A long hollow shaft is needed to carry drive through a robot's forearm. Zero is the front face of its ball bearing (45 mm bore, 12 mm wide, lying behind zero); forward is positive.

At the rear, a gear with a 38 mm long hub and a 44.97 mm bore sits from -128 to -90, driven through a 10 x 6 mm key. Another hub's face stands at -136. A lip seal for a 45 mm shaft runs from -40 to -32. At the front, a coupling has an internal spline, module 1, 45 teeth, 20° pressure angle, from 1,012 mm on. The next part's tail begins at 1,070. The shaft must slide there as it warms.

Inside turns a 22 mm shaft, at up to 3,000 rpm, in bushes of 31.55 mm outside diameter, with a 22 x 32 x 7 seal at the rear. Around it, 60 mm is free. Torque peaks at 117 Nm, speed at 1,420 rpm. 300 a year.

Speed and the inner shaft decide the section. Tube stock of 47.625 x 31.75 mm takes the bushes as it comes. With the inner shaft's weight, its first bending resonance lies near 5,400 rpm, almost four times the running speed and 1.8 times that of the inner shaft. The stress is small: 12 MPa of shear at the neck behind the spline.

The tube is sawn to 1,198 mm, ending 2 mm short of the part in front. The stock stays as it is over most of its length. Only the rear 130 mm is brought down to 45.012 mm for gear, bearing and seal, milled and then ground. The step ahead of the bearing stops the tube from moving back. The ball mill's centre stops at -4, and the wheel grinds the step square at zero, up to the full 47.625 mm, with a corner radius of 0.5 mm at most. That gives the ring 0.7 mm of flat seat beyond its own 0.6 mm corner. With the mill run up to zero, its run-out would leave 0.14 mm of square face, less than that corner, and the ring would have no flat seat.

The keyseat is 3.5 mm deep and leaves 3.1 mm of wall. The bore opens to 32 mm for the inner seal. Both ends have a 0.8 mm chamfer, outside and at the bore's mouth: a sharp rear end would damage the seals as they go on, and a sharp front one would catch on the coupling's teeth. The 45 mm seal goes on over a thin sleeve that covers the keyseat.

The front carries 64 mm of hobbed spline, 56 mm of it engaged, with a 42 mm neck behind it where the hob runs out. 42CrMo4 gives the teeth their wear strength.

The model, in build123d:

```python
"""Bend tube. z runs forward along it; the brief's zero, the bearing's front face, is at z = -200."""

import math
from collections import namedtuple
from build123d import *

LEAD_IN = 0.8
Key = namedtuple("Key", "width height in_shaft")
Bearing = namedtuple("Bearing", "name bore outside width grams")
Seal = namedtuple("Seal", "shaft outside width")
Spline = namedtuple("Spline", "module teeth length")  # involute, centred on its flanks


def on_x(x, y=0, z=0, way=1):
    return Plane((x, y, z), (0, 1, 0), (way, 0, 0)).location


def lift(z, turn=0):
    return Pos(0, 0, z) * Rot(0, 0, turn)


def polar(r, angle, centre=(0, 0)):
    return centre[0] + r * math.cos(math.radians(angle)), centre[1] + r * math.sin(math.radians(angle))


def journal(bearing):
    """The shaft that takes its inner ring, k5."""
    return bearing.bore + 0.012


TUBE_BEARING = Bearing("ball bearing 61909-2RS C3", 45, 68, 12, 140)
TUBE_SEAL = Seal(22, 32, 7)
TUBE_KEY = Key(10, 6, 3.5)
BACKLASH = 0.025  # of the module, off the thickness of each spline tooth
TUBE_SPLINE = Spline(1, 45, 64)
HOB_ROOM = 14
SPINDLE_END = -200
TUBE_REAR = -330
TUBE_FRONT = 868
TUBE_STOCK = 47.625
TUBE_BORE = 31.75
TUBE_KEY_AT = -310
TUBE_KEY_LENGTH = 25
RUN_OUT = 12.7  # diameter of the ball mill that roughs the journals, since the tube is too long for the lathe
STEP_CORNER = 0.5  # the largest radius that clears the corner of the bearing's ring


def outline(points):
    """A face through corners (x, y) or (x, y, radius)."""
    ends = []
    for before, corner, after in zip(points[-1:] + points[:-1], points, points[1:] + points[:1]):
        at, r = Vector(*corner[:2]), corner[2] if len(corner) > 2 else 0
        back, on = (Vector(*before[:2]) - at).normalized(), (Vector(*after[:2]) - at).normalized()
        half = math.acos(max(-1, min(1, back.dot(on)))) / 2
        ends.append((at + back * (r / math.tan(half)), at + (back + on).normalized() * (r / math.sin(half) - r), at + on * (r / math.tan(half))) if r else (at, None, at))
    edges = []
    for (start, middle, end), following in zip(ends, ends[1:] + ends[:1]):
        edges += [Edge.make_three_point_arc(start, middle, end)] if middle is not None else []
        edges += [Edge.make_line(end, following[0])] if (end - following[0]).length > 1e-6 else []
    return Face(Wire(edges))


def wrap(*circles):
    """A face round circles (x, y, radius), taken anticlockwise; a negative radius is a hollow curve."""
    normals = [math.degrees(math.atan2(b[1] - a[1], b[0] - a[0]) - math.acos((a[2] - b[2]) / math.dist(a[:2], b[:2]))) for a, b in zip(circles, circles[1:] + circles[:1])]
    edges = []
    for c, following, start, end in zip(circles, circles[1:] + circles[:1], normals[-1:] + normals[:-1], normals):
        sweep = (end - start) % 360 if c[2] > 0 else -((start - end) % 360)
        edges.append(Edge.make_three_point_arc(*(polar(c[2], start + sweep * t, c) for t in (0, 0.5, 1))))
        edges.append(Edge.make_line(polar(c[2], end, c), polar(following[2], end, following)))
    return Face(Wire(edges))


def disc(d, at=(0, 0)):
    return Face(Wire.make_circle(d / 2, Plane((*at, 0))))


def teeth_outline(module, teeth, backlash=BACKLASH):
    """Involute teeth of 20 degrees, the first on the x axis."""
    pitch = module * teeth / 2
    base, root, low = pitch * math.cos(math.radians(20)), pitch - 1.25 * module, pitch - 0.85 * module
    roll = lambda r: math.degrees(math.tan(math.acos(base / r)) - math.acos(base / r))
    half = lambda r: (math.degrees((math.pi / 4 - backlash / 2) * module / pitch) + roll(pitch) - roll(max(r, base))) * max(1, base / r)
    arcs = [(low, pitch + 0.1 * module, pitch + module)] if teeth > 30 else [(low, base - 0.1 * module, base + 0.05 * module), (base + 0.05 * module, pitch - 0.3 * module, pitch), (pitch, pitch + 0.5 * module, pitch + module)]
    foot, share, edges = min(half(low) + math.degrees(0.33 * module / root), 170 / teeth), 0.3 + 2 / teeth, []
    for a in (360 * k / teeth for k in range(teeth)):
        for s in (-1, 1):
            edges += [Edge.make_three_point_arc(*(polar(r, a + s * half(r)) for r in arc)) for arc in arcs]
            edges.append(Edge.make_three_point_arc(polar(low, a + s * half(low)), polar(root + 0.13 * module, a + s * ((1 - share) * half(low) + share * foot)), polar(root, a + s * foot)))
        edges.append(Edge.make_line(*(polar(pitch + module, a + s * half(pitch + module)) for s in (-1, 1))))
        edges.append(Edge.make_line(polar(root, a + foot), polar(root, a + 360 / teeth - foot)))
    return Face(Wire(edges))


def stepped(outside, bore=(), lead=LEAD_IN):
    """The section of a turned piece as (r, z) corners, from rows (diameter, from, to) along z, its outer corners broken by lead where there is room."""
    rim = [(d / 2, z) for d, *ends in outside for z in ends]
    hole = [(d / 2, z) for d, *ends in bore for z in ends] or [(0, rim[0][1]), (0, rim[-1][1])]
    points, section = [Vector(p) for p in dict.fromkeys(rim + hole[::-1])], []
    for before, at, after in zip(points[-1:] + points[:-1], points, points[1:] + points[:1]):
        back, on = before - at, after - at
        broken = at.X > 0 and on.normalized().cross(back.normalized()).Z > 0.99 and min(back.length, on.length) > 2.4 * lead > 0
        section += [at + back.normalized() * lead, at + on.normalized() * lead] if broken else [at]
    return [(round(p.X, 3), round(p.Y, 3)) for p in section]


ADD = Mode.ADD
CUT = Mode.SUBTRACT


def turn(section, at=Pos(), mode=ADD):
    revolve(at * (Plane.XZ * outline(list(section))), Axis(at), mode=mode)


def pad(face, start, end, at=Pos(), mode=ADD):
    """Extrudes a sketch along the z axis of at."""
    extrude(at * lift(start) * face, end - start, dir=Plane(at).z_dir, mode=mode)


def key_outline(key, length):
    return wrap((0, -(length - key.width) / 2, key.width / 2), (0, (length - key.width) / 2, key.width / 2))


def keyseat(key, shaft, middle, length):
    pad(key_outline(key, length), 0, shaft, in_keyseat(key, shaft, middle), CUT)


def in_keyseat(key, shaft, middle):
    return on_x(round(shaft) / 2 - key.in_shaft, 0, middle)


def tip(gears, teeth):
    return gears.module * (teeth + 2)


def major(spline):
    return tip(spline, spline.teeth)


def splined(spline, start, end):
    pad(disc(major(spline) + 2) - teeth_outline(spline.module, spline.teeth), start, end, mode=CUT)


TUBE_D = journal(TUBE_BEARING)


def splined_end(spline, end):
    """Rows for the neck and for the blank of the teeth."""
    start = end - spline.length
    return [(spline.module * (spline.teeth - 3), start - HOB_ROOM, start), (major(spline), start, end)]


TUBE_JOURNALS = [(TUBE_D, TUBE_REAR, SPINDLE_END), *splined_end(TUBE_SPLINE, TUBE_FRONT)]
TUBE_SEAL_SEAT = (TUBE_SEAL.outside, TUBE_REAR, TUBE_REAR + TUBE_SEAL.width)
journals = TUBE_JOURNALS
body = TUBE_STOCK
hole = [TUBE_SEAL_SEAT, (TUBE_BORE, TUBE_SEAL_SEAT[2], TUBE_FRONT)]
spline = TUBE_SPLINE
key = TUBE_KEY
middle = TUBE_KEY_AT
length = TUBE_KEY_LENGTH

rear, neck, teeth = journals
with BuildPart() as shaft:
    section = stepped([rear, (body, rear[2], neck[1]), neck, teeth], hole)
    turn([(*p, STEP_CORNER) if p == (round(rear[0] / 2, 3), rear[2]) else p for p in section])
    # Only the neck keeps the mill's run-outs: behind the bearing's step the mill's centre stops 4 short, and the wheel grinds the step square
    for d, z in ((neck[0], neck[1]), (neck[0], neck[2])):
        revolve(Plane.XZ * disc(RUN_OUT, ((round(d + 0.3, 1) + RUN_OUT) / 2, z)), Axis.Z, mode=CUT)
    keyseat(key, rear[0], middle, length)
    splined(spline, *teeth[1:])

result = shaft.part
```
